- Covers ten LEDs in a work light and blends their spots into one even field. The LEDs sit in 8 mm wide cups just behind it, 10.5 mm apart along the lamp and 15 mm across it. The cups' mouths are 0.3 mm from the lens, and the LEDs' board is 5 mm from it.
- Datum: the lens's centre.
- Front frame: a recess with corners at (±10.87, ±12.4), (±16.37, ±17.9), (±29.13, ±17.9) and (±34.9, ±12.13). Its lip covers the outer 1.6 mm.
- Reflector behind: its face lies 1.8 mm below the lip. Two pips, 0.6 mm high, at (±22.75, 0) press on the lens, which must act as the spring that clamps the parts below.
- Four lugs on the reflector, 3 x 1.2 mm and 1.3 mm high, at (±24, ±17.05), must find their place in the lens.
- Dry rooms, warm from the lamp; 50,000 a year.

The lens has to diffuse, and also to stay springy while warm. Opal polycarbonate does both, and a flat plate is a simple moulding with its gate on an edge under the lip.

No flat lens gives an even field right over the cups, though. Between their two rows 15 - 8 = 7 mm stays unlit, and a 1.5 mm plate that lies 0.3 mm from the cups can't spread light that far, so ten bright discs show. The lens must stand about as far from the LEDs as they are apart: 15 mm instead of 5. That takes a change to two neighbours, and the even field depends on both:
- I ask the reflector's designer for one open white tray in place of the cups, 15 - 0.3 = 14.7 mm high, with the lugs on its wall and the pips on slim white posts. The posts may leave two faint dots in the field.
- I ask the front frame's designer to raise the recess and its lip by 10 mm, which makes the lamp 10 mm deeper.

Lip, lugs and pips keep their places relative to the lens, so its shape stays the same.

I make it 1.5 mm thick. Between the pips and the lip there is only 1.8 - 0.6 = 1.2 mm, so the lens bows 0.3 mm. Across the 32.6 mm between the lips the strain is about 6 x 1.5 x 0.3 / 32.6² = 0.25 %, small enough to hold for years.

The outline follows the frame's recess with 0.2 mm of play all round. Four edge notches, 3.4 mm long, take the reflector's lugs. They end where the lip's cover ends, so they don't show.

CAD program (CadQuery, mm):

```python
"""Lens."""

import cadquery as cq

RIB = 1.2
PLAY = 0.2
FLANK_Y = 20
WAIST_OUT = 15.5
WAIST_IN = 10
WAIST_Y = 14.5
NOTCH_X = 37
LENS_T = 1.5
LUG, LUG_SIZE = (24, 17.05), (3, RIB)


def fourfold(quarter):
    """A whole outline from its corners in the first quadrant, given clockwise."""
    half = quarter + [(x, -y) for x, y in reversed(quarter)]
    return half + [(-x, -y) for x, y in half]


WAIST = [(WAIST_IN, WAIST_Y), (WAIST_OUT, FLANK_Y)]
LENS_SEAT = fourfold([*WAIST, (NOTCH_X - 7, FLANK_Y), (NOTCH_X, FLANK_Y - 7)])
LUGS = fourfold([LUG])

lens = (
    cq.Workplane("XY")
    .polyline(LENS_SEAT)
    .close()
    .offset2D(-(2.1 + PLAY), "intersection")
    .extrude(LENS_T)
    .edges("|Z")
    .fillet(0.5)
)
lugs = (
    cq.Workplane("XY")
    .pushPoints(LUGS)
    .rect(LUG_SIZE[0] + 2 * PLAY, LUG_SIZE[1] + 0.3)
    .extrude(LENS_T)
)

result = lens.cut(lugs)
```
